The load deck of a small tracked carrier reaches 380 mm beyond the front of its lower frame, and this part props up one of its two main rails there. The rail is 40 mm square tube with a section modulus of 4.2 cm³, and its underside is 335 mm above the ground. Below and behind it, the lower frame ends in an upright face from 85 to 135 mm above the ground. A 40 mm post stands on the frame, flush with that face and in line with the rail. A track runs alongside, 60 mm from the rail's centreline. Allow for 2 kN down on the rail's front end, shock included. All neighbours are weldable steel, used outdoors, and 100 props are needed a year.

Without a prop, 2 kN on a 380 mm arm puts 181 MPa in the rail. I want the support well forward, so I run a strut at 40 degrees from the lower frame's face to the rail. It meets the rail 264 mm ahead of the face, which leaves about 116 mm of overhang and 55 MPa.

The strut carries 4.5 kN along its length. In 40 x 40 x 2.5 tube that is 12 MPa, so strength doesn't set the section. I match the rail's 40 mm width, so the sides line up for welding and the track stays 40 mm away.

It is S235 tube with two saw cuts and nothing else, 345 mm long on its centreline. The foot is mitred upright and stands 52 mm high, so it covers most of the frame's face and laps 4 mm onto the post. The head is mitred level and gives 62 mm of seat along the rail.

The part in build123d (millimetres):

```python
"""Front brace, drawn lying along X from the middle of its foot. In place that point is on the frame's face, 113 mm above the ground, and X points forward and 40 degrees up."""

import math
from build123d import *

DECK_TOP = 375
TUBE, TUBE_WALL, TUBE_R = 40, 2.5, 4
DECK_UNDER = DECK_TOP - TUBE
FRONT_BRACE_ANGLE = 40
BRACE_FOOT = 87


def polar(r, angle):
    return r * math.cos(math.radians(angle)), r * math.sin(math.radians(angle))


def tube(length, size=TUBE, wall=TUBE_WALL, radius=TUBE_R):
    """Hollow section along X, about its middle."""
    with BuildPart() as piece:
        with BuildSketch(Plane.YZ):
            RectangleRounded(size, size, radius)
            RectangleRounded(size - 2 * wall, size - 2 * wall, radius - wall, mode=Mode.SUBTRACT)
        extrude(amount=length / 2, both=True)
    return piece.part


def brace_foot_z(angle):
    return BRACE_FOOT + TUBE / 2 / math.cos(math.radians(angle))


def brace_length(angle):
    return (DECK_UNDER - brace_foot_z(angle)) / math.sin(math.radians(angle))


angle = FRONT_BRACE_ANGLE

length, (c, s) = brace_length(angle), polar(1, angle)
with BuildPart() as piece:
    with Locations((length / 2, 0, 0)):
        add(tube(length + 2 * TUBE))
    split(bisect_by=Plane((0, 0, 0), z_dir=(c, 0, -s)))
    split(bisect_by=Plane((length, 0, 0), z_dir=(-s, 0, -c)))

result = piece.part
```
